The housing that joins a painting robot's hollow wrist to its forearm. z runs backward along the wrist axis.

- Roller bearing 130 × 146 × 8 at z = 65 to 73, its split outer ring clamped by a front cap with eight M4 threads on a 158 mm circle and a rim, 180 mm inside and 3 mm deep, that goes over the housing's front.
- Needle cups, 14 mm outside and 10 mm long, at z = 84 to 94, 67.5 mm out at 45°, 135° and 225°.
- Three ring gears, 111 mm across, from z = 96 to 154; the housing goes on over them from behind. Their pinions reach 82.5 mm out.
- Behind, at z = 166: a plate with a 170 mm spigot, 4 mm long, and a 5 mm dowel on a 200 mm circle at 113°. Eight M6 screws on that circle, 8° either side of the diagonals, enter from the front.
- 250 N m torque, 110 N m static bending.
- Grease inside, solvent outside. 400 yearly.

Gear centres depend on this part, so the bearing seat, the needle seats and the rear bore all belong in one piece. I turn it from 6061-T6 and mill what isn't round.

The bearing's seat is 7.8 mm deep for an 8 mm ring, so the cap presses on the ring and not on the housing. That leaves the joint with the cap 0.2 mm open, and the part has no groove for a seal, so I have this joint and the rear one closed with anaerobic flange sealant at assembly: it fills up to 0.25 mm and, once cured, withstands paint solvents. It cures slowly on aluminium, so the faces get activator first. At the cap the bead runs outside the M4 holes, which open into the grease; at the rear it runs inside the M6 holes, which open to the solvent. A 10 mm web carries the needle cups. Its 114 mm opening passes the 111 mm gears at assembly. Behind it the bore is 170 mm: it clears the pinions by 2.5 mm and takes the rear plate's spigot.

Outside, the body widens from 188 to 222 mm, with four flats 196 mm apart. The M6 screws need access from the front, so each gets a milled flute 19 mm wide, which leaves 10 mm of flange under the head and about 9 mm of wall beside the bore. A 15 mm flute would be too narrow: its 4 mm corners leave only 7 mm of flat seat, and the 10 mm head rides 0.3 mm up on them. At 19 mm the seat has 11 mm of flat, and 7 mm of rib still stands between neighbouring flutes. Two plugged M10 × 1 ports in the flats let grease in and out.

CAD program (CadQuery, mm):

```python
"""Wrist mount."""

import math
import cadquery as cq

WRIST_SLIP = 0.06
NIP = 0.2  # the bearing's seat is so much shorter than its ring, which may be 0.12 under size: the cap bears on the ring alone, and flange sealant fills the joint
CLEAR = {3: 3.4, 4: 4.5, 5: 5.5, 6: 6.6, 8: 9, 10: 11, 12: 13.5, 16: 17.5, 20: 24}
FLUSH_PLUG = (10, 8)  # DIN 906, pitch 1: across, long


def polar(r, angle):
    return r * math.cos(math.radians(angle)), r * math.sin(math.radians(angle))


TIP_R = 111
TIP_FLAT = 98
TIP_BORE = 85
MOUNT_ANGLES = [corner + side for corner in range(45, 360, 90) for side in (-8, 8)]
TIP_DOWEL_ANGLE = 67
MOUNT_SCREWS = [polar(100, angle) for angle in MOUNT_ANGLES]
MOUNT_R = 94
J4_BEARING = (130, 146, 8)
NEEDLE_CUP = (10, 14, 10)
NEEDLE_SEAT = NEEDLE_CUP[1] - 0.03
J4_Z = 65
WEB, PLATE_Z = (84, 94), 166
RING_MODULE, RING_TEETH, PINION_TEETH = 1.5, 72, 18
SHAFT_R = RING_MODULE * (RING_TEETH + PINION_TEETH) / 2
SHAFTS = {"J4": 45, "J5": 135, "J6": 225}
CAP_SCREWS = [polar(79, 22.5 + 45 * k) for k in range(8)]


def reamed(d, depth, core):
    """Cutter for a reamed hole down from the origin; the drill, core across, goes 0.5 past the seat."""
    return (
        cq.Workplane("XZ")
        .polyline([(0, 0), (d / 2, 0), (d / 2, -depth), (core / 2, -depth), (core / 2, -depth - 0.5), (0, -depth - 0.5 - 0.3 * core)])
        .close()
        .revolve(360, (0, 0, 0), (0, 1, 0))
    )


SHAFT_SPOTS = [polar(SHAFT_R, angle) for angle in SHAFTS.values()]
WRIST_DOWEL = polar(100, 180 - TIP_DOWEL_ANGLE)  # clocks this part to the rear plate
SCREW_POCKET = (76, 19, 4)  # a flute for each screw: length, width, corner radius; the 10 mm head needs the flat between the corners

seat = J4_BEARING[1] / 2  # H7: it centres all three ring gears, and the cap clamps the split outer ring in it
spigot = MOUNT_R - 4 - WRIST_SLIP
foot = J4_Z + NIP
ledge = J4_Z + 3 + 2 * NIP

# half section, with its chamfers
mount = (
    cq.Workplane("XZ")
    .polyline([
        (seat, foot + 0.5), (seat + 0.5, foot),
        (spigot - 0.5, foot), (spigot, foot + 0.5),
        (spigot, ledge),
        (MOUNT_R - 0.6, ledge), (MOUNT_R, ledge + 0.6),
        (MOUNT_R, WEB[0] + 4),
        (TIP_R, PLATE_Z - 6),
        (TIP_R, PLATE_Z),
        (TIP_BORE + 0.8, PLATE_Z), (TIP_BORE, PLATE_Z - 0.8),
        (TIP_BORE, WEB[1]),
        (57.5, WEB[1]), (57, WEB[1] - 0.5),
        (57, WEB[0] + 0.5), (57.5, WEB[0]),
        (seat - 2.5, WEB[0]),
        (seat - 2.5, J4_Z + J4_BEARING[2]),
        (seat, J4_Z + J4_BEARING[2]),
    ])
    .close()
    .revolve(360, (0, 0, 0), (0, 1, 0))
    .intersect(cq.Workplane("XY").box(2 * TIP_FLAT, 2 * TIP_FLAT, 400))
)

# screw pockets
pocket = (
    cq.Workplane("YZ", origin=(MOUNT_R + 0.2, 0, PLATE_Z - 10 - SCREW_POCKET[0] / 2))
    .rect(SCREW_POCKET[1], SCREW_POCKET[0])
    .extrude(20)
    .edges("|X")
    .fillet(SCREW_POCKET[2])
)
for angle in MOUNT_ANGLES:
    mount = mount.cut(pocket.rotate((0, 0, 0), (0, 0, 1), angle))

# mount screws and cap screws
mount = (
    mount.copyWorkplane(cq.Workplane("XY", origin=(0, 0, PLATE_Z)))
    .pushPoints(MOUNT_SCREWS)
    .hole(CLEAR[6], 11)
    .copyWorkplane(cq.Workplane("XY", origin=(0, 0, WEB[1])))
    .pushPoints(CAP_SCREWS)
    .cboreHole(CLEAR[4], 8, 2)
)

# dowel and needle cups
mount = mount.cut(reamed(5, 7, 4.8).translate((*WRIST_DOWEL, PLATE_Z)))
needle_hole = reamed(NEEDLE_SEAT, NEEDLE_CUP[2], 13.5)
for x, y in SHAFT_SPOTS:
    mount = mount.cut(needle_hole.translate((x, y, WEB[1])))

# grease: a nipple takes one plug's place, and the other is taken out
ports = cq.Workplane("XZ", origin=(0, 0, 136)).circle(FLUSH_PLUG[0] / 2).extrude(TIP_R, both=True)
mount = mount.cut(ports)

result = mount
```
